This part joins two drives at a robot's waist: one pitches the torso, the other, above it, turns it. Yearly need: 20.

Datum: pitch axis (along x), robot's midplane x = 0, z up.
- Pitch drive: body 112 mm across, seat at x 37, body toward −x. Pilot 88 mm; eight M5 on a 102 mm circle, the first at 22.5 degrees; clamped thickness 6 mm. Its output passes through to a link that swings past at x 50.
- Turning drive: output face at z 93, axis at x = y = 0, facing down. Spigot 36 mm; six M8 on a 57 mm circle, the first at 30 degrees from x; 3 mm dowel at x −28.5. M8 × 35 screws, 9 mm or more in the thread.
- The output flange takes up 10.5 mm of screw length before the thread.
- A cloth carrier screws to the outer side: M4 at y ±26, z 61.
- Loads: 261 N m peak in pitch, 233 N m peak in turning, 30 N m sideways.
- Room: y ±62.

Two drive seats must stand square to each other, so I mill an angle from solid 6061-T6.

The upright leg is 12 mm thick. Six are clamped under the M5 heads and six are counterbore, which sinks the 5 mm heads by 1 mm; the leg ends at x 49 and the link swings past 1 mm away. Round the pilot the leg is a disc of 58 mm radius, 2.25 mm beyond the counterbores.

The level leg is 15 mm thick. An M8 × 35 then keeps 35 − 15 − 10.5 = 9.5 mm of thread. Its underside is at z 78, 22 mm above the pitch drive, so the 8 mm heads clear it and a cable can pass.

The legs meet over a width of 84 mm. There 261 N m in pitch bends the upright leg with 18 MPa and twists the level one with about 47 MPa; 233 N m in turning twists the upright leg with about 64 MPa and bends the level one with 13 MPa; 30 N m sideways gives 15 MPa. Yield is about 276, in shear about 160.

CAD program (CadQuery, mm):

```python
"""Hip bracket, drawn upside down: z runs down from the pitch axis, so the turning drive's seat is at z = -93."""

import math
import cadquery as cq

CLEAR = {5: 5.5, 8: 9}  # ISO 273, medium
COUNTERBORE = {5: 9.5}
DOWEL = 3
DOWEL_PLAY = 0.1

# the joint's case and output flange
case_m, case_n, case_pcd, case_grip, pilot = 5, 8, 102, 6, 88
out_m, out_n, out_pcd, spigot = 8, 6, 57, 36

# of each leg the inner face, outer face and radius; then the corner's width
(a0, a1, ra), (b0, b1, rb), width = (37, 49, 58), (78, 93, 42), 84
half = width / 2

HIP_HOOP_SCREWS = [(-26, -61), (26, -61)]

# The case's leg: a disc that runs out on tangents to a straight end
tangent = math.atan2(-b0, half) + math.acos(ra / math.hypot(b0, half))
u, v = ra * math.cos(tangent), ra * math.sin(tangent)
case_leg = (
    cq.Workplane("YZ", origin=(a0, 0, 0))
    .moveTo(u, v)
    .threePointArc((0, ra), (-u, v))
    .lineTo(-half, -b0)
    .lineTo(half, -b0)
    .close()
    .moveTo(0, 0)
    .circle(pilot / 2)
    .extrude(a1 - a0)
)

# The output's leg, out to the corner
output_leg = (
    cq.Workplane("XY", origin=(0, 0, -b1))
    .moveTo(0, rb)
    .threePointArc((-rb, 0), (0, -rb))
    .lineTo(a1, -half)
    .lineTo(a1, half)
    .close()
    .moveTo(0, 0)
    .circle(spigot / 2)
    .extrude(b1 - b0)
)

case_face = cq.Workplane("YZ", origin=(a1, 0, 0))
output_face = cq.Workplane("XY", origin=(0, 0, -b0))

result = (
    case_leg.union(output_leg)
    # Counterbored holes for the joint's case
    .copyWorkplane(case_face)
    .polarArray(case_pcd / 2, 180 / case_n, 360, case_n)
    .cboreHole(CLEAR[case_m], COUNTERBORE[case_m], a1 - a0 - case_grip)
    .copyWorkplane(case_face)
    .pushPoints(HIP_HOOP_SCREWS)
    .hole(4)
    # Dowel hole and screw holes for the joint's output flange
    .copyWorkplane(output_face)
    .pushPoints([(-out_pcd / 2, 0)])
    .hole(DOWEL + DOWEL_PLAY)
    .copyWorkplane(output_face)
    .polarArray(out_pcd / 2, 180 / out_n, 360, out_n)
    .hole(CLEAR[out_m])
)
```
